- One of three upright legs of a spraying drone that lands on grass or a hard pad.
- Top end: stands in a round seat 22.4 mm across, whose floor is 305 mm above the ground.
- Held by a two-part clamp for 22.2 mm round stock, centred 32 mm below the seat's floor. Each half has a 3 mm peg that must enter the leg and stop it turning or slipping.
- Bottom end: a push-on rubber foot for 22 mm tube, with a 3 mm floor.
- Loads: 324 N along the leg in a hard landing, and 50 N sideways at the ground.
- Every gram counts against flight time.
- Outdoors, wet, with crop products splashing. 300 a year.

The leg is a plain tube: light, round for the clamp, and done after one saw cut and one drilling. From 305 mm I take off the foot's 3 mm floor, which leaves 302 mm.

A 0.9 mm wall is enough. The side load bends the leg most at the clamp's peg hole, with 50 × 273 = 13.7 N·m. With a 3.2 mm hole through both walls the section modulus is about 250 mm³, so the stress is 55 MPa. The 324 N along the leg adds only about 6 MPa.

6061 would hold that too. I choose 7075-T6 because its higher yield resists dents in so thin a wall. The leg weighs about 51 g.

The hole is drilled in a jig straight through, 31.9 mm from the top, so both pegs find it. Black anodising keeps the wet off the metal.

The model, in build123d:

```python
"""Leg."""

from build123d import *

INCH = 25.4
TUBE_D, TUBE_WALL = 7 / 8 * INCH, 0.9
TUBE_R = TUBE_D / 2
LEG_LENGTH = 302
PEG_HOLE = 3.2  # takes the clamp's pegs
CLAMP_BACK = 14.25
SOCKET_DEEP = 1.5 * INCH
SOCKET_WALL = INCH / 8
SOCKET_SEAT = 1.5
LEG_CLAMP_DOWN = SOCKET_DEEP - 4.5  # the clamp's middle, below the top of the channel that the seat is cut in
LEG_TOP = -CLAMP_BACK - SOCKET_WALL + SOCKET_SEAT
LEG_PEG_DOWN = LEG_TOP + CLAMP_BACK + LEG_CLAMP_DOWN  # from the leg's upper end

with BuildPart() as leg:
    with BuildSketch():
        Circle(TUBE_R)
        Circle(TUBE_R - TUBE_WALL, mode=Mode.SUBTRACT)
    extrude(amount=-LEG_LENGTH)
    with Locations((0, 0, -LEG_PEG_DOWN)):
        Cylinder(PEG_HOLE / 2, 2 * TUBE_D, rotation=(90, 0, 0), mode=Mode.SUBTRACT)

result = leg.part
```
